This part carries a 1U cable manager in a 19-inch rack. We need 20,000 a year. Take the centre of its front face as datum.

- **Rack:** EIA-310, 482.6 mm wide in a 44.45 mm unit; fixings at ±232.55 and ±15.875 mm, for screws up to M6. The post opening is 450 mm.
- **Two plastic finger strips** lie flat on the front, one above and one below the middle. Each is held by ten 3.5 mm screws from behind, with 6.6 mm heads, at 44.45 mm pitch (±22.2 to ±200.0 mm), 12 mm from the middle.
- **Strip tabs,** 1.5 mm thick, pass rearward over the part's long edges to set the strips' height. Their inner faces are 19.8 mm from the middle, and the outermost end at ±203.8 mm.

Someone may push 50 N at the middle. Cooling air must not pass through. Indoor use, black.

The 50 N push sets the thickness. With the ears free to tip, the moment at the screw holes nearest the middle is 25 x 210.3 = 5,260 N·mm. The width left there is 30.4 mm. In 2.5 mm DC01 steel that gives 166 MPa against a yield of about 200; 2 mm would give 259.

The part is a flat stamping with no openings beyond its fixings, so it blanks off the air. The long edges are cut back to 19.7 mm over 415 mm. This lets the tabs lie inside the unit and leaves 0.1 mm for powder coat. Screw holes are 4.5 mm, which gives the 3.5 mm screws play for pitch errors.

The rack slots are 10.5 x 8 mm and leave 1.95 mm to the edge. That is too thin for the wall of a compound die, so the holes are pierced first and the outline is blanked at a second station. The outline is blanked from the opposite side to the holes, so that all burrs face the rear and the strips lie flat on the front.

CAD program (CadQuery, mm):

```python
"""Back panel."""

import cadquery as cq

WIDTH = 482.6
HEIGHT = 43.65
RACK_X, RACK_Z = 465.1, 31.75
SLOT_L, SLOT_W = 10.5, 8
PANEL_T = 2.5
PUNCH_R, NOTCH_R = 1.25, 0.8
COAT = 0.1  # room for the powder coat
WAIST_L, HOLE_D = 415, 4.5  # the panel's waist, on whose edges the tabs lie, and its screw holes
FINGERS, PITCH = 10, 44.45
STRIP_L, STRIP_TOP = 442, 21.3
TAB_T = 1.5
SCREW_Z = 12
MID = HEIGHT / 2
WAIST_Z = STRIP_TOP - TAB_T - COAT
FINGER_X = [(i - (FINGERS - 1) / 2) * PITCH for i in range(FINGERS)]
SCREW_AT = [(x, side * SCREW_Z) for side in (1, -1) for x in FINGER_X]

notches = (
    cq.Workplane("XZ")
    .pushPoints([(0, -MID), (0, MID)])
    .rect(WAIST_L, 2 * (MID - WAIST_Z))
    .extrude(-PANEL_T)
    .edges("|Y")
    .fillet(PUNCH_R)
)

panel = (
    cq.Workplane("XZ")
    .rect(WIDTH, HEIGHT)
    .extrude(-PANEL_T)
    .edges("|Y")
    .fillet(PUNCH_R)
    .cut(notches)
    .edges("|Y")
    .filter(lambda e: abs(e.Center().z) > MID - COAT and abs(e.Center().x) < STRIP_L / 2)
    .fillet(NOTCH_R)
    .pushPoints(SCREW_AT)
    .circle(HOLE_D / 2)
    .cutBlind(-PANEL_T)
    .rarray(RACK_X, RACK_Z, 2, 2)
    .slot2D(SLOT_L, SLOT_W)
    .cutBlind(-PANEL_T)
)

result = panel
```
